- A hood over one half of a toy dinosaur's eye, to give it a stern look. The same piece fits both eyes.
- Datum: the eye's centre on the front plane of its ring.
- Ring: 19.4 mm across at the back, 0.2 mm less at the front, 5 mm deep. Two 1.8 mm holes lie 7.8 mm from the centre, 50° to each side of the hood's middle line, open to 3.5 mm below the front plane.
- Pupil: a dome 11.8 mm wide that ends 0.1 mm below the front plane.
- A straight bar edge passes 11.06 mm from the centre, about 40° off the hood's middle line.
- No load but a child's fingers.
- 120,000 pieces a year.

The hood is half a cap: a flat face 1.5 mm thick, with a skirt that wraps the ring's edge. The face lies on the ring's front plane and so clears the pupil by 0.1 mm. It stops a little more than 1 mm short of the eye's centre line.

The skirt is 5.5 mm deep and hides the ring's side. Inside it leaves 0.15 to 0.2 mm to the ring. Outside it may reach no more than 11.06 mm, because of the bar. At 11.05 mm it only just passes, and the first mouldings must show that it doesn't rub. The wall is then 1.0 to 1.3 mm, tapered so that it leaves the mould.

Two hexagonal pegs, 1.92 mm over the corners and 3 mm long, bite in the ring's holes. Two of them also stop the hood from turning. ABS, injection moulded, is enough for a piece without load.

The part in FreeCAD (millimetres):

```python
"""Eyelid. A half hood; z = 0 is the underside of its face."""

import math
import FreeCAD as App
import Part
from FreeCAD import Vector

SMALL_BITE = 0.12  # how much wider than its hole a hexagon is over its corners, for pegs up to 3 mm
EYE_D = 19.4
EYE_T = 5
LID_PEG_RADIUS, LID_PEG_D, LID_PEG_ANGLE = 7.8, 1.8, 50


def polar(length, angle, start=(0, 0)):
    return start[0] + length * math.cos(math.radians(angle)), start[1] + length * math.sin(math.radians(angle))


SIDES = 1, -1


def turned(profile):
    """A solid of revolution about z from (radius, height) points."""
    cones = [Part.makeCone(r0, r1, h1 - h0, Vector(0, 0, h0)) for (r0, h0), (r1, h1) in zip(profile, profile[1:])]
    return cones[0].multiFuse(cones[1:]) if len(cones) > 1 else cones[0]


def hex_loft(at, levels):
    """A hexagon through (radius over the corners, height) levels; two of its corners lie along y."""
    wires = []
    for corner, z in levels:
        points = [Vector(*polar(corner, 90 + 60 * k, at), z) for k in range(6)]
        wires.append(Part.makePolygon(points + points[:1]))
    return Part.makeLoft(wires, True, True)


def hex_peg(at, d, length, sunk=0.6):
    """A hexagonal peg pointing down, whose corners bite into a round hole of diameter d; two of them lie along y."""
    r = (d + SMALL_BITE) / 2
    return hex_loft(at, [(0.87 * r, -length), (r, -(length - 0.6)), (r, sunk)])


def across(profile, half):
    """A side view (x, z), drawn across y."""
    points = [Vector(x, -half, z) for x, z in profile]
    return Part.Face(Part.makePolygon(points + points[:1])).extrude(Vector(0, 2 * half, 0))


LID_PEGS = [polar(LID_PEG_RADIUS, way * LID_PEG_ANGLE) for way in SIDES]

r = EYE_D / 2
lid = turned([(r + 1.2, -EYE_T - 0.5), (r + 1.35, 0), (r + 1.3, 1), (r + 0.8, 1.5)])
lid = lid.cut(turned([(r + 0.2, -EYE_T - 0.6), (r + 0.05, 0)]))
lid = lid.cut(across([(1.2, 0), (1.3, 2), (-15, 2), (-15, -6), (1.6, -6)], 15))
lid = lid.multiFuse([hex_peg(at, LID_PEG_D, 3) for at in LID_PEGS])

result = lid.removeSplitter()
Part.show(result)
```
